A cable harness, 48 mm thick, runs up a robot's rear link, which tilts through 141°. It must be held at two points and shielded from the casting between them. The link offers two milled pads with four M6 threads in one line, at ±166 and ±194 from the line's middle. The harness slants inward as it climbs. Its lower clip's screw lies 185 below the middle and 205 out from the pads; the upper one lies 130 above the middle and 45 out. Both clips sit 30 behind the line of threads and take an M6 screw. Each robot has one, so 600 are made a year.

Two clips at different distances from the link, with a shield between them, make one sheet the simplest answer. It is laser-cut from 4 mm S235, 440 long, and folded once to an angle.

The 44 mm foot spans both pads and has four 6.6 mm holes, 14 from its edge, so the standing leg's outer face comes 30 behind the threads. The leg reaches 240 out from the pads. It keeps its full length for 16 mm past the bend, then tapers to 60 at the tip, which stays at the lower end. The slanting edge follows the harness, and sheet that would shield nothing is cut away.

The clips screw into M6 threads tapped in the leg. The piece is too long to be tumbled, so its cut edges are broken by 0.25 mm by hand.

The model, in FreeCAD:

```python
"""Harness guard. X to the rear, from the foot's edge, with the line of threads at X = 14; Y down the link, from the line's middle; Z out from the pads."""

import math
import FreeCAD as App
import Part
from FreeCAD import Vector

BROKEN = 0.25
CLEARANCE = {6: 6.6}

BRACKET_BOLT, BRACKET_LONG = 14, 44  # the foot: its screws from the middle of each pad and from its edge; its width
HARNESS_PADS = [(250, -165), (610, -165)]
GUARD_BOLTS = [(x + side * BRACKET_BOLT, y) for x, y in HARNESS_PADS for side in (1, -1)]
TAPER_FROM = 16  # a leg keeps its width this far from the bend

GUARD_MIDDLE = (HARNESS_PADS[0][0] + HARNESS_PADS[1][0]) / 2
GUARD_FOOT, GUARD_CLIPS = [(BRACKET_BOLT, GUARD_MIDDLE - x) for x, _ in GUARD_BOLTS], [(205, 185), (45, -130)]

# Bent sheet: its thickness, width along Y, height, the width to which its last leg tapers, and the inner radius of the bend
thick, wide, high, tip, radius = 4, 440, 240, 60, 4
half = wide / 2
setback = radius + thick
bend_x = BRACKET_LONG - setback


def at(x, z):
    """A point of the sheet's profile."""
    return Vector(x, -half, z)


def on_bend(r):
    """The middle of the bend's arc of radius r."""
    return at(bend_x + r * math.sin(math.radians(45)), setback - r * math.cos(math.radians(45)))


inside = BRACKET_LONG - thick
profile = Part.Wire([
    Part.LineSegment(at(0, 0), at(bend_x, 0)).toShape(),
    Part.Arc(at(bend_x, 0), on_bend(setback), at(BRACKET_LONG, setback)).toShape(),
    Part.LineSegment(at(BRACKET_LONG, setback), at(BRACKET_LONG, high)).toShape(),
    Part.LineSegment(at(BRACKET_LONG, high), at(inside, high)).toShape(),
    Part.LineSegment(at(inside, high), at(inside, setback)).toShape(),
    Part.Arc(at(inside, setback), on_bend(radius), at(bend_x, thick)).toShape(),
    Part.LineSegment(at(bend_x, thick), at(0, thick)).toShape(),
    Part.LineSegment(at(0, thick), at(0, 0)).toShape(),
])
guard = Part.Face(profile).extrude(Vector(0, wide, 0))

# The taper of the upright leg
corner = Vector(inside - 1, -half, setback + TAPER_FROM)
scrap = Part.makePolygon([corner, Vector(inside - 1, -half, high), Vector(inside - 1, half - tip, high), corner])
guard = guard.cut(Part.Face(scrap).extrude(Vector(thick + 2, 0, 0)))

# Screw holes in the foot
for x, y in GUARD_FOOT:
    guard = guard.cut(Part.makeCylinder(CLEARANCE[6] / 2, thick + 2, Vector(x, y, -1)))
guard = guard.removeSplitter()


def is_square(edge):
    """Whether two faces meet steeply at the edge."""
    c = edge.CenterOfMass
    bend_line = abs(c.y) < 0.01 and c.x > 1
    hole_seam = abs(c.x - BRACKET_BOLT) < 0.01 and abs(c.z - thick / 2) < 0.01
    taper_end = abs(c.y - (half - tip)) < 0.01 and abs(c.z - high) < 0.01
    return not (bend_line or hole_seam or taper_end)


guard = guard.makeChamfer(BROKEN, [e for e in guard.Edges if is_square(e)])

# M6 threads for the clips, cut through the upright leg
for z, y in GUARD_CLIPS:
    guard = guard.cut(Part.makeCylinder(6 / 2, thick + 2, Vector(inside - 1, y, z), Vector(1, 0, 0)))

result = guard
Part.show(result)
```
